A robot stands on a welded pedestal with four upright legs. This part ties two neighbouring legs together below the knee, where sloping struts push the legs outward.

- Datum: the pedestal's centre line, at floor level.
- Legs: square steel tube, 140 mm wide, its corners rounded to 16 mm outside. Their centres lie 1,105 mm out on the diagonals, and two faces of each leg are parallel to its diagonal.
- The tie runs level, about 600 mm above the floor, between the facing sides of the two legs.
- Load: up to 15 kN along the tie, either way.
- Indoors, dry. It is painted with the pedestal.
- 1,200 a year.

The tie meets each leg's side at 45°, so I saw a square tube with a 45° mitre at both ends and weld it on. To land on the middle of the leg's face, its centre line has to run (1,105 + 70) / √2 = 831 mm from the pedestal's centre. Between the two faces that line is 1,464 mm long.

Cut at 45°, a 100 mm tube covers 141 mm of a 140 mm face. I use the leg's full width for stiffness, and the weld has to fill the gaps at the leg's rounded corners. The flat between them is only 108 mm wide, so both upright walls of the tie end beyond it, 2 mm clear of the leg at their inner edge and 7 mm at their outer edge. Strength asks little: with a 6 mm wall the section is about 2,160 mm², and 15 kN gives 7 MPa. S235 tube is enough.

The mitres lean opposite ways, so the long side faces outward. There are no holes or end plates, and the weld closes the sawn ends.

The part in CadQuery (millimetres):

```python
"""Rail: the tie between two legs, drawn along z. The origin is the middle of one mitred end, on the leg's face; x points away from the pedestal's centre line."""

import math
import cadquery as cq

LEG = 140
LEG_R = 1175
RAIL = 100
TUBE_WALL = 6
RAIL_R = LEG_R / math.sqrt(2)
RAIL_CUT = (RAIL, TUBE_WALL, 2 * RAIL_R - LEG * math.sqrt(2), -45, 45)


def mitred_tube(side, wall, length, start, end):
    """Square tube along z, mitred across x."""
    lean = [side * math.tan(math.radians(angle)) for angle in (start, end)]
    base = cq.Workplane("XY", origin=(0, 0, -side))
    bore = (
        base.rect(side - 2 * wall, side - 2 * wall)
        .extrude(length + 2 * side)
        .edges("|Z")
        .fillet(wall)
    )
    mitre = (
        cq.Workplane("XZ")
        .polyline([(-side, -lean[0]), (side, lean[0]), (side, length + lean[1]), (-side, length - lean[1])])
        .close()
        .extrude(side, both=True)
    )
    return (
        base.rect(side, side)
        .extrude(length + 2 * side)
        .edges("|Z")
        .fillet(2 * wall)
        .cut(bore)
        .intersect(mitre)
    )


result = mitred_tube(*RAIL_CUT)
```
